Design a loose tray that catches spills under the sample rack of a lab robot. Two go in each machine, 400 a year.

It drops into a recess 289 × 64 mm, corners R7.5, 2 mm deep. At the tighter of the two places, heated blocks at up to 99 °C stand before and behind it with faces 67 mm apart, centred on the recess. Their undersides are 17 mm above the recess floor, and cartridges hang from a rack higher up, so keep the tray low. Under each block hang a strip heater, 4 mm thick, and sensors that reach down to 6 mm above the recess floor, all set back at least 2.5 mm from the block's faces. The user lifts it straight up between the blocks, possibly full, and washes it in bleach.

Worst case, twelve cartridges of 10 ml leak into one tray.

Polypropylene stands bleach and the warmth near the blocks, and a shallow open shape suits thermoforming on a simple tool. I start with 2 mm sheet, which draws down to about 1.4 mm.

The mouth is 290 × 65 mm, which leaves 1 mm to each block on the way out. Walls with 3 degrees of draft bring the base down to about 288.5 × 63.5 mm, so it drops into the recess with little play. The draft also releases the tray from its tool.

Height is 14 mm, so the rim stays 3 mm below the blocks' undersides. It stands 1 mm higher than the underside of the strip heaters, but 3.5 mm away from their sides. Inside, about 286 × 61 × 12.6 mm gives 220 ml. A spill of 120 ml stands some 7 mm deep, which leaves freeboard for carrying. Corners of R8 and a bottom edge of R4 keep the sheet from thinning too far and wipe clean.

CAD program (FreeCAD, mm):

```python
"""Drip tray."""

import math

import FreeCAD as App
import Part
from FreeCAD import Vector

DRAFT = 3
TRAY = (290, 65, 14)
TRAY_R = 8
TRAY_EDGE_R = 4
TRAY_T = 1.4


def oblong(length, width, r, z=0):
    """A centred rectangular wire with its corners rounded."""
    x, y = length / 2, width / 2
    up = Vector(0, 0, 1)
    return Part.Wire([
        Part.makeLine(Vector(x, -y + r, z), Vector(x, y - r, z)),
        Part.makeCircle(r, Vector(x - r, y - r, z), up, 0, 90),
        Part.makeLine(Vector(x - r, y, z), Vector(-x + r, y, z)),
        Part.makeCircle(r, Vector(-x + r, y - r, z), up, 90, 180),
        Part.makeLine(Vector(-x, y - r, z), Vector(-x, -y + r, z)),
        Part.makeCircle(r, Vector(-x + r, -y + r, z), up, 180, 270),
        Part.makeLine(Vector(-x + r, -y, z), Vector(x - r, -y, z)),
        Part.makeCircle(r, Vector(x - r, -y + r, z), up, 270, 360),
    ])


def cushion(length, width, r, height, edge_r):
    """A drafted island of a formed shell, with its top edge rounded."""
    inset = height * math.tan(math.radians(DRAFT))
    bottom = oblong(length, width, r)
    top = oblong(length - 2 * inset, width - 2 * inset, r - inset, height)
    island = Part.makeLoft([bottom, top], True, True)
    top_edges = [e for e in island.Edges if e.CenterOfMass.z > height - 0.01]
    return island.makeFillet(edge_r, top_edges)


def tray_form(wall=0):
    """The tray as a solid, bottom up; with a wall, the room inside it."""
    length, width, h = TRAY
    return cushion(length - 2 * wall, width - 2 * wall, TRAY_R - wall, h - wall, TRAY_EDGE_R - wall)


tray = tray_form().cut(tray_form(TRAY_T))

result = tray
Part.show(result)
```
